The arm of a picking robot turns about an upright spindle, and this part carries the spindle's bearings under the pedestal's top plate. Datum is that plate's underside. Two taper roller bearings, 35 × 62 × 18 mm with cups 14 mm wide, stand on the spindle with their outer cone faces at 0 and 52 mm below it. The plate is 10 mm thick and has six countersunk holes for M5 × 20 screws on a 78 mm circle. A sensor's nut comes within 49 mm of the axis, and a belt pulley's rim turns from 60.75 mm down; its hub, 43 mm across, rises to the lower cone at 52 mm. The arm puts about 50 N m of tipping and 150 N of weight on it. Fifty a year.

Tipping decides the layout. I set the two cups back to back against one shoulder in the middle, which spreads their lines of force. Even counted at the bearings' 34 mm centres, 50 / 0.034 = 1.5 kN, which is light for this size.

A round part with two seats is lathe work, in aluminium. One seat is bored from each end, the second in soft jaws bored to the part so that both run true. They are 61.985 mm, a light press on the cups. The shoulder is 16 mm wide with a 55 mm bore, which backs the cups and stays clear of the rollers.

The outside is 92 mm, inside the sensor's limit, and leaves a 15 mm wall for the six M5 threads. The length of 50 mm ends 10.75 mm above the pulley's rim, and the hub is narrower than the bore.

The model, in build123d:

```python
"""Waist housing. The cups of two 32007 stand back to back on its shoulder. z = 0 is the plate's top, so its underside, the datum, is at z = -10."""

import math
from collections import namedtuple
from build123d import *

PEDESTAL_Y = -15
PEDESTAL_TOP = 840
PEDESTAL_PLATE = 10
WAIST_BEARINGS_Z = (-62, -28)
CUP_BORES = (54, 59)
B32007 = (35, 62, 18)
HOUSING_FIT = 0.015
HOME = Location()
ALONG_X, ALONG_Y = Rot(0, 90, 0), Rot(-90, 0, 0)
WAIST = Pos(0, PEDESTAL_Y, PEDESTAL_TOP)
PITCH = {3: 0.5, 4: 0.7, 5: 0.8, 6: 1, 8: 1.25}
SUNK = "ISO10642"
TAPPING = "TAPPING"
CUT = Mode.SUBTRACT
DOWN = (Align.CENTER, Align.CENTER, Align.MAX)
FACING = {"+X": ALONG_X, "-X": Rot(0, -90, 0), "+Y": ALONG_Y, "-Y": Rot(90, 0, 0), "+Z": HOME, "-Z": Rot(180, 0, 0)}
Screws = namedtuple("Screws", "name kind d length places frames body", defaults=([HOME], "base"))  # metric screws and locknuts are set with thread locker


def on(face, at, points=((0, 0),)):
    """Places on the face that looks this way, each given by its two other coordinates."""
    k = "XYZ".index(face[1])
    return [Pos(*p[:k], at, *p[k:2]) * FACING[face] for p in points]


def ring(d, count, start=45, at=(0, 0)):
    turns = [math.radians(start + 360 * k / count) for k in range(count)]
    return [(at[0] + d / 2 * math.cos(t), at[1] + d / 2 * math.sin(t)) for t in turns]


def outline(*corners, mode=Mode.ADD):
    """A polygon in the open sketch. A third number rounds that corner, or chamfers it if negative."""
    runs = []
    for k, (x, y, *size) in enumerate(corners):
        p = Vector(x, y)
        a, b = ((Vector(*corners[j % len(corners)][:2]) - p).normalized() for j in (k - 1, k + 1))
        half, r = math.radians(a.get_angle(b)) / 2, size[0] if size else 0
        back = r / math.tan(half) if r > 0 else -r
        middle = [p + (a + b).normalized() * (r / math.sin(half) - r)] if r > 0 else []
        runs.append([p + a * back, *middle, p + b * back] if r else [p])
    edges = []
    for run, after in zip(runs, runs[1:] + runs[:1]):
        if len(run) > 1:
            edges.append(Edge.make_three_point_arc(*run) if len(run) == 3 else Edge.make_line(*run))
        if (run[-1] - after[0]).length > 1e-6:
            edges.append(Edge.make_line(run[-1], after[0]))
    face = Face(Wire(edges))
    add(face if face.normal_at().Z > 0 else -face, mode=mode)


def turned(axis, *section, at=(0, 0, 0), mode=Mode.ADD):
    """Revolves a section of (diameter, place along the axis, radius or -chamfer)."""
    along, out = {"X": ((1, 0, 0), (0, 1, 0)), "Y": ((0, 1, 0), (1, 0, 0)), "Z": ((0, 0, 1), (1, 0, 0))}[axis]
    with BuildSketch(Plane(at, x_dir=out, z_dir=Vector(out).cross(Vector(along)))) as half:
        outline(*((d / 2, *rest) for d, *rest in section))
    revolve(half.sketch, Axis(at, along), mode=mode)


def bore(places, d, depth, lead=0):
    """Holes down from these places, with a lead-in chamfer."""
    with Locations(*places):
        Cylinder(d / 2, depth, align=DOWN, mode=CUT)
        if lead:
            Cone(d / 2, d / 2 + lead, lead, align=DOWN, mode=CUT)


def tapped(places, d, depth, through=False):
    bore(places, d, depth)
    if not through:
        bore(places, d - PITCH[d], depth + 3 * PITCH[d])


def seats(screws, frames):
    return [f * p for f in frames for p in screws.places]


def tap_holes(screws, frames=(HOME,), through=0):
    """Tapped holes for a set of screws; through: how far past their tips an open hole is cut."""
    if screws.kind == TAPPING:
        bore(seats(screws, frames), round(0.78 * screws.d, 1), screws.length + 1.5)
    else:
        tapped(seats(screws, frames), screws.d, screws.length + (through or math.ceil(2 * PITCH[screws.d])), through)


def housing_seat(bearing):
    return bearing[1] - HOUSING_FIT


WAIST_HOUSING_SCREWS = Screws("Waist housing screw", SUNK, 5, 20, on("+Z", 0, ring(78, 6, 30)), [WAIST])

seat, foot, low, high = housing_seat(B32007), WAIST_BEARINGS_Z[0] + 2, WAIST_BEARINGS_Z[0] + B32007[2], WAIST_BEARINGS_Z[1]
with BuildPart() as housing:
    turned("Z", (seat, -PEDESTAL_PLATE, -0.5), (92, -PEDESTAL_PLATE, -0.5), (92, foot, -1), (seat, foot, -0.5), (seat, low), (CUP_BORES[0] + 1, low), (CUP_BORES[0] + 1, high), (seat, high))
    tap_holes(WAIST_HOUSING_SCREWS)

result = housing.part
```
